In a twin-cylinder air slide, each piston rod pushes and pulls an end plate that runs on its own guide. This part joins rod to plate without forcing the two into line.

- Plate: 10 mm thick, with a 10 mm slot open at one end. A 15 mm wide recess, 4.5 mm deep from the front, leaves a 5.5 mm land.
- The part may not stand out of the plate's front face. Behind the plate there is 3.9 mm of room, within an 18 mm bore.
- Rod: 7.45 mm end, 1.56 mm behind the plate, with an M4 thread 11 mm deep.
- The rod must be free to sit 0.25 mm to either side; play along it stays under 0.1 mm.
- Loads: 141 N push, 106 N pull, and 550 N pull when the rod's own stop takes the knock.
- 6,000 a year.

Free sideways but tight lengthwise means a spool: two flanges with a neck between them. I turn it from 303 stainless, with flanges, neck and rod pilot in one chucking so that they run true.

The neck is 9.4 mm across in the 10 mm slot, which gives 0.3 mm of float each way. Its length of 5.56 mm leaves 0.06 mm on the 5.5 mm land. A general limit of ±0.1 mm could make it bind or rattle, so the neck's length is held to ±0.01 mm and the finished land must be within ±0.02 mm; the play then stays between 0.03 and 0.09 mm. The flanges are 13.5 mm across, so they move freely in the recess. At 550 N the front one presses on the land with at most 25 MPa, counting only the slot's two sides, some 22 mm².

The front flange is 3.5 mm thick and takes the countersunk head of an M4 screw, which stays 1 mm below the plate's face. The rear flange is 2.5 mm thick, with a pilot 7.5 mm wide and 1 mm deep that centres the rod. The screw clamps the bushing to the rod only, so the float remains.

The model, in CadQuery:

```python
"""Floating bushing. Origin: the front face."""

import cadquery as cq

EDGE = 0.3  # broken edges
MOUTH = 0.2  # chamfer at plain holes
CLEARANCE = {3: 3.4, 4: 4.5, 5: 5.5}
PLATE_T = 10
SLOT_W = 10
RECESS_DEPTH = 4.5
SEAT_D = 17
FLANGE_D, FRONT_FLANGE, REAR_FLANGE = 13.5, 3.5, 2.5
FLOAT, NECK_PLAY = 0.3, 0.06  # of a bushing in the end plate, across and along the rod
NECK_D, NECK_L = SLOT_W - 2 * FLOAT, PLATE_T - RECESS_DEPTH + NECK_PLAY
BUSHING_L = FRONT_FLANGE + NECK_L + REAR_FLANGE
BUSHING_SINK = 8.4
PILOT = 1  # depth of locating spigots
ROD_NOSE_D = 7.5


def ring_groove(start, width, root_d):
    """The cutter for a groove round a piece that stands on z."""
    return cq.Workplane("XY", origin=(0, 0, start)).circle(SEAT_D / 2).circle(root_d / 2).extrude(width)


bushing = (
    cq.Workplane("XY")
    .circle(FLANGE_D / 2)
    .extrude(BUSHING_L)
    .edges("%CIRCLE")
    .chamfer(EDGE)
    .cut(ring_groove(FRONT_FLANGE, NECK_L, NECK_D))
    .faces("<Z")
    .workplane(origin=(0, 0, 0))
    .cskHole(CLEARANCE[4], BUSHING_SINK, 90)
    .faces(">Z")
    .workplane(origin=(0, 0, BUSHING_L))
    .hole(ROD_NOSE_D, PILOT)
    .faces(">Z")
    .edges(cq.selectors.RadiusNthSelector(0))
    .chamfer(MOUTH)
)

result = bushing
```
